Behind the clear window of an electricity meter lies a printed plate with the ratings. It frames a display and four lamps. Positions are in mm from the window's centre, seen from the front.

- It lies in a pocket in the window's back: 110.6 x 30.2, corners 0.5, depth 0.5. Nothing may stand out of the pocket, as the lamps end 0.1 behind it.
- Display area to be seen: 45.5 x 12, centred 25.8 left and 4.3 below.
- Lamps, 3 in diameter: 12 above centre, at 12.5, 18.5, 24.5 and 46.5 to the right.
- The case's bezel, in front of the window, leaves 110 x 27 in view, on the same centre.
- The print must be readable through the window and stay flat at 55 °C.
- The shop's sheet cutting can't make holes or webs under 3.
- Needed: 50,000 a year.

The plate is polycarbonate film, 0.5 mm thick with its adhesive, so it fills the pocket's depth and leaves the lamps their 0.1 mm. Polycarbonate stays well below its softening point at 55 °C. Clear adhesive on the printed face laminates it to the window, which keeps it flat and puts the print right behind the pane.

One stroke of a steel-rule die cuts the outline and all openings, so they keep their places relative to each other. The outline is 110.4 x 30, leaving 0.1 mm a side in the pocket. Its 1.5 mm corners clear the pocket's 0.5 mm ones.

The display and the lamps get real openings, so no film or print lies in front of them. Round holes for the lamps would leave a strip of only 1.5 mm below the plate's upper edge, half of what the shop can cut. So each lamp has a slot 3 mm wide, round at its lower end and open to the upper edge. At 6 mm pitch the tongues between the slots are 3 mm wide too: both sit exactly at the cutting limit. Seen from straight ahead, the bezel hides the slots' upper 1.5 mm, as its opening ends 13.5 mm above the centre, level with the tops of the lamps. Below that, the slots' straight sides leave two small corners without print in view, beside the upper half of each lamp. The 3 mm tongues between the slots still need a trial cut.

CAD program (CadQuery, mm):

```python
"""Nameplate."""

import cadquery as cq

HEIGHT = 86
MID = HEIGHT / 2
PANE_CORNER = 1.5
PLATE, FILM = (110.4, 30), 0.5
LCD_AT = (-25.8, 38.7)
LCD_VIEW = (45.5, 12)
LED_D, LED_Z, LED_PITCH, PHASE_LED_X, PULSE_LED_X = 3, 55, 6, 18.5, 46.5
LEDS = [(PHASE_LED_X + k * LED_PITCH, LED_Z) for k in (-1, 0, 1)] + [(PULSE_LED_X, LED_Z)]

plate = (
    cq.Workplane("XY")
    .rect(*PLATE)
    .extrude(FILM)
    .edges("|Z")
    .fillet(PANE_CORNER)
)
lcd_window = (
    cq.Workplane("XY")
    .center(LCD_AT[0], LCD_AT[1] - MID)
    .rect(*LCD_VIEW)
    .extrude(FILM)
)
# Open to the upper edge, as a strip above round holes would be too thin to cut
led_slots = (
    cq.Workplane("XY")
    .pushPoints([(x, PLATE[1] / 2) for x, z in LEDS])
    .slot2D(PLATE[1] - 2 * (LED_Z - MID) + LED_D, LED_D, 90)
    .extrude(FILM)
)

result = plate.cut(lcd_window).cut(led_slots)
```
